- Scale of a one-inch gauge, read at a glance: pumped down, open to air or charged.
- Range -0.1 to +0.2 MPa, a mark for every 0.01 MPa, at least 1 mm apart where the pointer reads. Atmospheric pressure must stand out.
- Angles run anticlockwise from three o'clock. The pointer stands at 135° at zero and turns clockwise, 90° per 0.1 MPa. Its tip is at 8.5 mm radius.
- Heights are from the Ø22 front plate that carries the part.
- Front plate: two M1.4 threads at 2.8 mm radius, at 20° and 200°. Screw heads are Ø2 x 0.5.
- Pointer: rear face at 1.6 mm. Its Ø1.8 hub reaches back to 0.55 mm.
- Surrounding ring: bore 23 up to 1.1 mm, then 22, which should hide the part's edge.
- Dry, behind glass, -5 to 40 °C.
- 3,000 a year.

With 30 divisions over 270°, each takes 9°, which is 8.5 x 0.157 = 1.34 mm at the pointer's tip. Short lines are 0.3 mm wide and leave about 1 mm of white between them there. Every fifth line is longer and 0.5 mm wide.

Zero has no line. The marks at -0.01 and +0.01 MPa are long and joined at their inner ends, so they form a box that is open toward the dial's edge. A pointer inside it means open to air. An arc on either side shows vacuum and pressure.

The disc is laser-cut from 0.8 mm aluminium sheet and painted white. Its marks are sunk 0.2 mm and black. At this thickness the screw heads stay 0.3 mm below the pointer.

At 22.4 mm across, the disc clears the 23 mm bore by 0.3 mm all round and its edge is hidden behind the 22 mm one. The 2.6 mm centre hole leaves 0.4 mm round the hub, and the two fixing holes are 1.6 mm.

The part in CadQuery (millimetres):

```python
"""Dial."""

from math import asin, cos, degrees, radians, sin
import cadquery as cq

DIAL_D, MARK_DEPTH = 22.4, 0.2
DIAL_T, DIAL_HOLE = 0.8, 2.6
SCALE_START, SWEEP, DIVISIONS, ZERO_TICK = 225, 270, 30, 10
ARC_R, MAJOR_R, MINOR_R, LINE_W, MINOR_W = 9.3, 7.3, 8.15, 0.5, 0.3
DIVISION = SWEEP / DIVISIONS
ZERO_ANGLE = SCALE_START - ZERO_TICK * DIVISION
FIXING_R = 2.8
FIXING_ANGLE = 20
FIXING_HOLE = 1.6


def polar(r, angle):
    return r * cos(radians(angle)), r * sin(radians(angle))


FIXINGS = [polar(FIXING_R, FIXING_ANGLE + turn) for turn in (0, 180)]


def scale_ticks():
    """Angle, inner radius and width of each tick; the two beside zero are the sides of its box."""
    major = [k for k in range(DIVISIONS + 1) if k % 5 == 0 or abs(k - ZERO_TICK) == 1]
    return [(SCALE_START - k * DIVISION, *((MAJOR_R, LINE_W) if k in major else (MINOR_R, MINOR_W)))
            for k in range(DIVISIONS + 1) if k != ZERO_TICK]


def corner(x, y, angle):
    """A point given along and across a tick."""
    c, s = cos(radians(angle)), sin(radians(angle))
    return x * c - y * s, x * s + y * c


def side(r, angle, y):
    """Angle at which the side of a tick, y off its middle, meets the circle of radius r."""
    return angle + degrees(asin(y / r))


def arc(outline, r, first, last):
    """Continue the outline round the dial's centre."""
    return outline.threePointArc(polar(r, (first + last) / 2), polar(r, last))


def scale_outline():
    """Outline of the vacuum arc, the zero box and the pressure arc, with all their ticks."""
    low, high = ZERO_ANGLE + DIVISION, ZERO_ANGLE - DIVISION
    end = SCALE_START - SWEEP
    band, floor, half = ARC_R - LINE_W, MAJOR_R + LINE_W, LINE_W / 2
    start = side(ARC_R, SCALE_START, half)
    last = start
    outline = (
        cq.Workplane("XY")
        .workplane(offset=DIAL_T - MARK_DEPTH)
        .moveTo(*polar(ARC_R, start))
    )

    # inner edge, tick by tick
    for angle, inner, width in scale_ticks():
        if angle == high:
            outline = arc(outline, MAJOR_R, low, high)
        else:
            if angle != SCALE_START:
                outline = arc(outline, band, last, side(band, angle, width / 2))
            outline = outline.lineTo(*corner(inner, width / 2, angle))
        if angle == low:
            outline = outline.lineTo(*polar(MAJOR_R, low))
            continue
        r = ARC_R if angle == end else band
        last = side(r, angle, -width / 2)
        outline = outline.lineTo(*corner(inner, -width / 2, angle)).lineTo(*polar(r, last))

    # outer edge, back round the zero box
    outline = arc(outline, ARC_R, last, side(ARC_R, high, half))
    outline = outline.lineTo(*polar(floor, side(floor, high, half)))
    outline = arc(outline, floor, side(floor, high, half), side(floor, low, -half))
    outline = outline.lineTo(*polar(ARC_R, side(ARC_R, low, -half)))
    outline = arc(outline, ARC_R, side(ARC_R, low, -half), start)
    return outline.close()


dial = (
    cq.Workplane("XY")
    .circle(DIAL_D / 2)
    .circle(DIAL_HOLE / 2)
    .pushPoints(FIXINGS)
    .circle(FIXING_HOLE / 2)
    .extrude(DIAL_T)
)

result = dial.cut(scale_outline().extrude(2 * MARK_DEPTH))
```
